A sack gripper hangs from a 12 mm top plate, and near one end a 25 mm square post rises from the frame below to steady it. This part ties the post to the top plate. Measured from the plate's underside, the post's M8 cross screw lies 32 mm down, and the post's flat side faces the part. Two M6 screws come down through the plate, 10 mm either side of the cross screw's axis and 5 mm from the post's face. In an emergency stop the joint carries 1.2 kN up or down. Damp, dusty air; 200 a year.

A flat lug that stands on edge under the plate does the job without a bend or a weld: the M6 screws enter its top edge and the M8 screw its face. I cut it by laser from 10 mm stainless 304, for the damp, and then tap it.

Ten millimetres suit both threads. They leave 2 mm of metal on each side of an M6 in the edge, and give the M8 eight turns, so no nut is needed behind.

The post's middle is 17.5 mm from the lug's, so 1.2 kN bends the lug with 21 N m. Across the M8 hole, 28 mm of width remain, and the stress is about 45 MPa. The lug is 36 mm wide and ends 24 mm below the cross screw, with 10 mm corners.

The part in FreeCAD (millimetres):

```python
"""Hanger. Y is up, and the top plate's underside lies at y = 32. The origin is on the M8 screw's axis,
in the face away from the post; the post bears on the face z = 10."""

import FreeCAD as App
import Part
from FreeCAD import Vector

UP = Vector(0, 0, 1)

TOP_THICK = 12
STAY_PIN_Z = -44
HANGER_THICK = 10
HANGER_BOLTS = [Vector(x, -STAY_PIN_Z, HANGER_THICK / 2) for x in (-10, 10)]

# The threads that these screws meet where they leave their clearance holes.
HANGER_HOLES = [Part.makeCylinder(6 / 2, 12, p - Vector(0, TOP_THICK, 0), Vector(0, -1, 0)) for p in HANGER_BOLTS]
HANGER_HOLES.append(Part.makeCylinder(8 / 2, HANGER_THICK + 2, Vector(0, 0, -1), UP))

rise = -STAY_PIN_Z - TOP_THICK
hanger = Part.makeBox(36, rise + 24, HANGER_THICK, Vector(-18, -24, 0))
lower_corners = [e for e in hanger.Edges
                 if abs(e.CenterOfMass.y + 24) < 0.01 and abs(e.CenterOfMass.z - HANGER_THICK / 2) < 0.01]
hanger = hanger.makeFillet(10, lower_corners)
hanger = hanger.cut(HANGER_HOLES)

result = hanger
Part.show(result)
```
